A teaching quadcopter stands on two splayed legs. This part joins one leg to the flat underside of the body.

- Leg: carbon tube, 16 mm outside. Its axis meets the plate at the datum and leans 17° outward from vertical. The tube's upper end lies 8.9 mm from the datum along the axis.
- Plate: M3 screws from above at ±10 mm in the direction of lean and ±9 mm across it.
- Hard landing: 81 N upward at the skid, 238 mm down the leg and up to 122 mm to either side, across the lean.
- The leg must come out for replacement with a hex key and grip again afterwards, many times over.
- 600 a year.

If the socket ends 33 mm down the leg, the landing bends the tube at its mouth with 81 N x 205 mm x sin 17° = 4.9 N m, and across the lean with 81 N x 122 mm x cos 17° = 9.5 N m. The clamp also has to be reopened for years, so its threads and spring should be metal: 6061-T6, milled and anodised.

The head is a 32 x 24 mm block whose top is cut at 17°, which sets the splay without a wedge. Four M3 threads, 7 mm deep, enter square to that face.

Below it a 21 mm sleeve carries a 16.05 mm bore. The tube stops on a shoulder, where the bore narrows to 14 mm, and is held over 24 mm. A 1 mm slit runs 22 mm up from the mouth, through both sides. An M3 pinch screw in an ear on each side closes it evenly. A 0.5 mm lead-in helps the tube enter.

The model, in CadQuery:

```python
"""Leg socket. z runs up the leg, from the point where its axis meets the plate; x points outward."""

import math
import cadquery as cq


def sin(angle):
    return math.sin(math.radians(angle))


def cos(angle):
    return math.cos(math.radians(angle))


SIDES = (-1, 1)
CLEAR = {2: 2.2, 2.5: 2.7, 3: 3.2}  # screw: clearance hole, ISO 273 fine
BELLY_Z = 245
SPLAY = 17
SLEEVE_D = 35
SKID_Z = SLEEVE_D / 2
LEG_SPAN = (BELLY_Z - SKID_Z) / cos(SPLAY)  # along the leg, from the skid's axis to the plate
TEE_SEAT = 6
LEG_L = 223
SOCKET_L, SOCKET_W, SOCKET_CORNER, SOCKET_HEAD, SOCKET_H, SOCKET_D, SOCKET_EAR = 32, 24, 4, 12.5, 33, 21, 4
SOCKET_BORE, SOCKET_WAY, SOCKET_SEAT, SLIT_W, SLIT_L = 16.05, 14, LEG_SPAN - TEE_SEAT - LEG_L, 1, 22
PINCH_X, PINCH_Z, PINCH_HEAD_Y, PINCH_HEAD_D = 12.2, -28.5, 3.5, 6
SOCKET_SCREWS, SOCKET_TAP_L, SOCKET_LEAD_IN = [(x * 10, y * 9) for x in SIDES for y in SIDES], 7, 0.5


def revolved(points):
    """A round body from its half section, as (radius, z)."""
    return cq.Workplane("XZ").polyline(points).close().revolve(360, (0, 0, 0), (0, 1, 0))


# the face that bears on the lower plate
SOCKET_FACE = cq.Plane(origin=(0, 0, 0), xDir=(cos(SPLAY), 0, -sin(SPLAY)), normal=(sin(SPLAY), 0, cos(SPLAY)))


def socket_sleeve():
    """The socket's lower part: the sleeve, drawn out to an ear on each side."""
    r, x, y = SOCKET_D / 2, SOCKET_L / 2, SOCKET_EAR
    touch = math.degrees(math.atan2(y, x) + math.acos(r / math.hypot(x, y)))
    tx, ty = r * cos(touch), r * sin(touch)
    return (
        cq.Workplane("XY", origin=(0, 0, -SOCKET_H))
        .moveTo(-x, -y)
        .lineTo(-tx, -ty)
        .threePointArc((0, -r), (tx, -ty))
        .lineTo(x, -y)
        .lineTo(x, y)
        .lineTo(tx, ty)
        .threePointArc((0, r), (-tx, ty))
        .lineTo(-x, y)
        .close()
        .extrude(SOCKET_H - SOCKET_HEAD)
    )


head = (
    cq.Workplane("XY", origin=(0, 0, -SOCKET_HEAD))
    .rect(SOCKET_L, SOCKET_W)
    .extrude(2 * SOCKET_HEAD)
    .edges("|Z")
    .fillet(SOCKET_CORNER)
    .cut(cq.Workplane(SOCKET_FACE).rect(3 * SOCKET_L, 3 * SOCKET_W).extrude(3 * SOCKET_HEAD))
)

bore = revolved([
    (0, -SOCKET_H),
    (SOCKET_BORE / 2 + SOCKET_LEAD_IN, -SOCKET_H),
    (SOCKET_BORE / 2, SOCKET_LEAD_IN - SOCKET_H),
    (SOCKET_BORE / 2, -SOCKET_SEAT),
    (SOCKET_WAY / 2, -SOCKET_SEAT),
    (SOCKET_WAY / 2, SOCKET_HEAD),
    (0, SOCKET_HEAD),
])
slit = cq.Workplane("XY", origin=(0, 0, -SOCKET_H)).rect(2 * SOCKET_L, SLIT_W).extrude(SLIT_L)

p = head.union(socket_sleeve()).cut(bore).cut(slit)

pinch = [(s * PINCH_X, PINCH_Z) for s in SIDES]
p = (
    p.cut(cq.Workplane("XZ").pushPoints(pinch).circle(3 / 2).extrude(SOCKET_W))
    .cut(cq.Workplane("XZ").pushPoints(pinch).circle(CLEAR[3] / 2).extrude(-SOCKET_W))
    .cut(
        cq.Workplane("XZ", origin=(0, PINCH_HEAD_Y, 0))
        .pushPoints(pinch)
        .circle(PINCH_HEAD_D / 2)
        .extrude(-SOCKET_W)
    )
)

screws = cq.Workplane(SOCKET_FACE).pushPoints(SOCKET_SCREWS)
result = (
    p.cut(screws.circle(3 / 2).extrude(-SOCKET_TAP_L))
    .cut(cq.Workplane(SOCKET_FACE).pushPoints(SOCKET_SCREWS).circle(2.5 / 2).extrude(-(SOCKET_TAP_L + 1.5)))
)
```
